- One of two parallel members under a floor-standing welding turntable; it is also the pocket for a stacker's fork.
- Fork: 120 x 50 mm, entering from either end.
- On top, at each end: a welded pad, 150 x 150 x 16 mm, centred 225 mm from mid-length.
- After welding, each pad gets an M10 thread right through, 258 mm from mid-length and 33 mm outward of the centreline. The tap needs room below.
- Below, at each end: a foot 100 mm long in the tube's direction. Inner side: two cross members, 100 mm high, 275 mm each way from mid-length.
- The frame is 600 mm long.
- Load: 2.5 kN, this member's share of the table and of work that sits off centre.
- Indoors, with spatter and dripping water.
- 400 a year.

A rectangular hollow section is beam and fork pocket in one, so I saw it from stock S235, 600 mm long. At 150 x 100 x 4 it matches the pad's width and the cross members' height, and leaves 142 x 92 mm clear for the 120 x 50 fork. A 120 mm wide tube would leave only 112.

Strength isn't the limit. With 2.5 kN in the middle of a 600 mm span, the moment is 375 N m; on a section modulus of about 65,000 mm3 that is 6 MPa.

The top wall has two 16 mm holes under the pads' M10 threads. They give the tap 3 mm of room all round, so it runs out into the pocket and not into the wall. They are in the top wall only. The tube is painted after the frame is welded.

The part in CadQuery (millimetres):

```python
"""Fork tube."""

import cadquery as cq

BASE = 600
TUBE_W, TUBE_H, TUBE_WALL, TUBE_R = 150, 100, 4, 8
TUBE_X = (BASE - TUBE_W) / 2
RELIEF_D = 16
BOLT_AT = 258

FORK_HOLES = [(BOLT_AT - TUBE_X, side * BOLT_AT) for side in (1, -1)]

bore = (
    cq.Workplane("XY")
    .box(TUBE_W - 2 * TUBE_WALL, BASE, TUBE_H - 2 * TUBE_WALL)
    .edges("|Y")
    .fillet(TUBE_R - TUBE_WALL)
)

tube = (
    cq.Workplane("XY")
    .box(TUBE_W, BASE, TUBE_H)
    .edges("|Y")
    .fillet(TUBE_R)
    .cut(bore)
    .faces(">Z")
    .workplane(origin=(0, 0, 0))
    .pushPoints(FORK_HOLES)
    .hole(RELIEF_D, 2 * TUBE_WALL)
)

result = tube
```
